- The outer tube of an electric leg: it guides a piston and holds the barrel head away from the drive housing.
- Datum: lower end, on the housing. The head sits at 600 mm.
- At both ends, neighbours centre in the bore with 104.9 mm spigots.
- Four M8 tie rods on an 88 mm square clamp the ends together. They should be covered along their length.
- The piston's two plastic guide rings sweep from 110 to 443 mm and need a smooth, round bore.
- A grease nipple on the ball nut, under the piston, stops 105 mm up. It must be reached through a closable M6 opening.
- Air has to breathe through an M8 filter plug above the rings' sweep. Both plugs have threads 5 mm long under flat heads, and may not reach the piston.
- Mass counts, since the leg swings.
- Dry indoor air; 120 a year.

One section runs the full 600 mm, so I have it extruded in 6063-T6 and drawn. At 120 pieces a year that is 72 m, enough to justify a die, and aluminium keeps the leg light.

The tube is 118 mm outside. Four lobes of 12 mm radius carry the tie rods in 9 mm holes, so nothing has to be drilled lengthways. Fine flutes, 0.8 mm deep, run along the lobes.

The bore comes in at 104.8 mm and is honed to 105 mm from end to end in one pass, after the ports are cut, so no burr is left for the rings. Chamfers of 1 mm lead the piston and spigots in.

The grease port is at 105 mm and the breather at 510 mm, both outside the rings' sweep. Each has a 14 mm spot face, 0.5 mm deep. That gives the plug's head a flat seat and leaves 6 mm of wall, so a 5 mm thread ends 1 mm short of the bore.

The model, in build123d:

```python
"""Barrel."""

from math import cos, radians, sin
from build123d import *

BARREL_D, BARREL_L, LOBE_PITCH, LOBE_R, LOBE_FILLET, PORTS = 118, 600, 88, 12, 4, {6: 105, 8: 510}  # M6 grease port and M8 breather
FLUTE_R, FLUTE_DEEP, FLUTE_ANGLES = 2, 0.8, (-45, 0, 45)  # along each lobe
RAW_BORE = 104.8
BORE_D = 105
PORT_SEAT_D = 14
PORT_SUNK = 0.5
CLEAR = {3: 3.2, 4: 4.5, 5: 5.5, 6: 6.6, 8: 9, 10: 11}


def square(pitch, x=0):
    return [(x + i * pitch / 2, j * pitch / 2) for i, j in ((1, 1), (-1, 1), (-1, -1), (1, -1))]


def ring(pcd, angles, x=0, y=0):
    return [(x + pcd / 2 * cos(radians(a)), y + pcd / 2 * sin(radians(a))) for a in angles]


DIAGONALS = (45, 135, 225, 315)


def bevelled(outline):
    """A turned outline of (diameter, z) or (diameter, z, chamfer) corners, with its chamfers cut."""
    points = []
    for k, (d, z, *cut) in enumerate(outline):
        for other in (outline[k - 1], outline[(k + 1) % len(outline)]) if cut else ():
            step = Vector((other[0] - d) / 2, other[1] - z).normalized() * cut[0]
            points.append((d + 2 * step.X, z + step.Y))
        if not cut:
            points.append((d, z))
    return points


def half_section(outline):
    return Face(Wire.make_polygon([(d / 2, 0, z) for d, z in bevelled(outline)]))


BARREL_BORE = [(0, 0), (BORE_D + 2, 0), (BORE_D, 1), (BORE_D, BARREL_L - 1), (BORE_D + 2, BARREL_L), (0, BARREL_L)]


def lobed_outline(inner_radius):
    with BuildSketch() as plan:
        Circle(BARREL_D / 2)
        with Locations(*square(LOBE_PITCH)):
            Circle(LOBE_R)
        fillet([v for v in plan.vertices() if abs(Vector(v).length - BARREL_D / 2) < 0.01 and abs(v.Y) > 1], inner_radius)
    return plan.sketch


def barrel_section():
    with BuildSketch() as section:
        add(lobed_outline(LOBE_FILLET))
        Circle(RAW_BORE / 2, mode=Mode.SUBTRACT)
        with Locations(*square(LOBE_PITCH)):
            Circle(CLEAR[8] / 2, mode=Mode.SUBTRACT)
        with Locations(*[p for (x, y), turn in zip(square(LOBE_PITCH), DIAGONALS) for p in ring(2 * (LOBE_R + FLUTE_R - FLUTE_DEEP), [turn + a for a in FLUTE_ANGLES], x, y)]):
            Circle(FLUTE_R, mode=Mode.SUBTRACT)
    return section.sketch


with BuildPart() as barrel:
    extrude(barrel_section(), BARREL_L)
    revolve(half_section(BARREL_BORE), Axis.Z, mode=Mode.SUBTRACT)
    for d, z in PORTS.items():
        with Locations(Pos(0, BARREL_D / 2, z) * Rot(-90, 0, 0)):
            CounterBoreHole(d / 2, PORT_SEAT_D / 2, PORT_SUNK, BARREL_D / 2)

result = barrel.part
```
